Inside a spring cylinder, three nested coil springs push on one plate, which pulls a rod. Please design that plate; we build 1,500 a year.

Datum is the rod's shoulder, Ø55, with distances counted toward the rod's nut. The rod goes on as a Ø46 spigot. A Ø68 lock nut bears at 39 mm and takes the full pull. The springs arrive from the shoulder's side:

| Spring | Outside | Wire | Seat at | Greatest force |
|---|---|---|---|---|
| Inner | 202 | 18 | 15 mm | 8.9 kN |
| Middle | 254 | 22 | 21 mm | 12.2 kN |
| Outer | 314 | 26 | 30 mm | 15 kN |

They must stay centred and apart. The plate travels 266 mm in a cast bore of Ø324 without touching it. The cylinder is closed, dry and lightly greased.

Three seats at three levels make a stepped disc, thickest at the hub, where the bending is greatest. Sand-cast ductile iron gives those steps directly. Only the hub is machined: faced on both sides, 39 mm apart, and bored to Ø46.

Each spring is centred from inside by a step 6 mm high. The steps measure Ø162, Ø206 and Ø258, which leaves 2 mm a side in the springs' bores, so they can stay as cast. The middle seat falls away by 3 mm toward its outside, so that spring bears near its bore.

The disc is 28 mm thick beside the hub and 7 mm under the outer spring. Taken as strips, the three forces bend it at the hub with about 93 MPa. The rim is Ø312, which runs 6 mm clear of the bore. Four Ø24 holes are cast through the web.

The hub's root on the springs' side, where the bending pulls, has a cast radius of 6 mm. With it the stress there peaks at about 1.5 times the strips' figure, or 140 MPa; a corner of 1 mm would bring it to more than twice the strips' figure. The roots of the steps, and of the low boss under the nut, have 2 mm. On the steps these radii reach out 1.7 mm at most, so they end short of the springs' bores.

The bore has a 1 mm lead-in at both ends. The rod enters at the shoulder's end, where a sharp edge would scrape its spigot.

The model, in CadQuery:

```python
"""Piston: the plate that the springs push on. X runs along the rod toward its nut; the rod's shoulder, the brief's datum, lies at X = 609."""

import cadquery as cq

LEAD = 1  # lead-in chamfer


def step(outside, wire):
    """The radius of the step that centres a spring from inside."""
    return outside / 2 - wire - 2


# the radius of each spring's step, and the level of its seat along X from the origin
OUTER_SPRING, MIDDLE_SPRING, INNER_SPRING = (step(314, 26), 639), (step(254, 22), 630), (step(202, 18), 624)
PISTON_BORE = 46
PISTON_HUB = 609
PISTON_RIM = 646
PISTON_BACK = 648
PISTON_VENTS, PISTON_VENT = 122, 24

# every root has a cast radius; those of the steps end short of the springs' bores
steps = [
    corner
    for radius, seat in (INNER_SPRING, MIDDLE_SPRING, OUTER_SPRING)
    for corner in ((radius - 1, seat - 6, 2), (radius, seat, 2))
]

# (radius, height) or (radius, height, corner radius)
bore = PISTON_BORE / 2
corners = [
    (bore, PISTON_HUB + LEAD),
    (bore + LEAD, PISTON_HUB),  # the rod enters at this end
    (38.25, PISTON_HUB),
    (39, steps[0][1], 6),
    *steps,
    (156, OUTER_SPRING[1]),
    (155, PISTON_RIM, 3),
    (40, PISTON_RIM, 2),
    (39.2, PISTON_BACK),
    (bore + LEAD, PISTON_BACK),
    (bore, PISTON_BACK - LEAD),
]

points = [corner[:2] for corner in corners]
profile = cq.Sketch().polygon(points + points[:1])
for corner in corners:
    if len(corner) > 2:
        radius, height, r = corner
        profile = profile.reset().vertices(cq.NearestToPointSelector((radius, height, 0))).fillet(r)
profile.reset()

# local x is the radius, local y runs along the rod
casting = (
    cq.Workplane(cq.Plane(origin=(0, 0, 0), xDir=(0, 1, 0), normal=(0, 0, -1)))
    .placeSketch(profile)
    .revolve(360, (0, 0, 0), (0, 1, 0))
)

vents = (
    cq.Workplane("YZ", origin=(PISTON_HUB, 0, 0))
    .polarArray(PISTON_VENTS / 2, 45, 360, 4)
    .circle(PISTON_VENT / 2)
    .extrude(PISTON_BACK - PISTON_HUB)
)

result = casting.cut(vents)
```
